Please design the short post that joins two cross beams in the cabinet of a circuit breaker. Each cabinet has two, 220 mm either side of the middle, so we need 800 a year.

The beams are channels that lean 15° in opposite directions. The flanges that face each other therefore slope, and the gap widens toward the rear. At 315 mm behind the cabinet's front it is 260.7 mm. The sloping faces reach from 289 to 340 mm behind the front.

The lower beam also carries the breaker's main shaft. On opening, a buffer stops 219 J within 20 mm, which is 11 kN, at 76 mm from the shaft's axis. This tries to twist the lower beam with 830 N m. Other members help, but let one post be able to take it all. Indoors, dry, up to 40 °C.

An open channel is soft in torsion, so the posts must hold the lower beam against the upper one by their own bending. That calls for a closed section with both ends fully welded.

I use 40 × 40 × 3 mm square tube in S235. If one post took the whole 830 N m, its section modulus of about 4.7 cm³ would see 178 MPa, below the 235 MPa yield.

The sloping flanges are 51 mm deep from front to rear. Centred at 315 mm, the 40 mm tube leaves over 5 mm in front and behind for a fillet weld.

Both ends are mitred at 15°, in opposite directions, so they lie flat on the flanges with no gap to fill. The post is 250 mm long on its front face and 271.5 mm on its rear face. Sawing does all of it: two angled cuts, with no holes.

CAD program (build123d, mm):

```python
"""Mullion. A square tube, mitred to the flanges of both beams.

Origin: the middle of the post, 315 behind the cabinet's front. x points to the rear, z up.
"""

import math
from build123d import *

BEAM_H = 126
MULLION_X = 315
TUBE = 40
TUBE_T = 3
TILT = 15
UPPER_FOOT, LOWER_FOOT = Vector(324, 1503), Vector(324, 1107)
MULLION_L = UPPER_FOOT.Y - LOWER_FOOT.Y - BEAM_H / math.cos(math.radians(TILT)) + 2 * (MULLION_X - LOWER_FOOT.X) * math.tan(math.radians(TILT))
CUT = Mode.SUBTRACT


def outline(*corners):
    """A polygon. A corner is a point, (u, v), or, if it is rounded, (point, radius) or (u, v, radius)."""
    corners = [(c, 0) if isinstance(c, Vector) else c if isinstance(c[0], Vector) else (Vector(*c[:2]), sum(c[2:])) for c in corners]
    turns = []
    for k, (point, radius) in enumerate(corners):
        back, ahead = ((corners[n % len(corners)][0] - point).normalized() for n in (k - 1, k + 1))
        half = math.radians(back.get_angle(ahead)) / 2
        leg, crown = radius / math.tan(half), radius / math.sin(half) - radius
        turns.append([point + back * leg, point + (back + ahead).normalized() * crown, point + ahead * leg] if radius else [point])
    return closed(turns)


def closed(turns):
    """The face inside a chain of corners and three-point arcs that straight lines join."""
    arcs = [Edge.make_three_point_arc(*turn) for turn in turns if len(turn) == 3]
    lines = [Edge.make_line(a[-1], b[0]) for a, b in zip(turns, turns[1:] + turns[:1]) if (a[-1] - b[0]).length > 1e-6]
    with BuildSketch() as sketch:
        make_face(arcs + lines)
    return sketch.sketch


def box_section(size, wall):
    with BuildSketch() as sketch:
        RectangleRounded(size, size, 2 * wall)
        RectangleRounded(size - 2 * wall, size - 2 * wall, wall, mode=CUT)
    return sketch.sketch


def plate(sketch, thickness, mode=Mode.ADD):
    """Extrudes the sketch evenly to both sides."""
    extrude(sketch, amount=thickness / 2, both=True, mode=mode)


slope, half = math.tan(math.radians(TILT)), MULLION_L / 2
with BuildPart() as part:
    plate(box_section(TUBE, TUBE_T), 2 * half + TUBE)
    plate(Plane.XZ * outline(*[(u, hand * (half + u * slope)) for u, hand in ((-TUBE, -1), (TUBE, -1), (TUBE, 1), (-TUBE, 1))]), 2 * TUBE, Mode.INTERSECT)

result = part.part
```
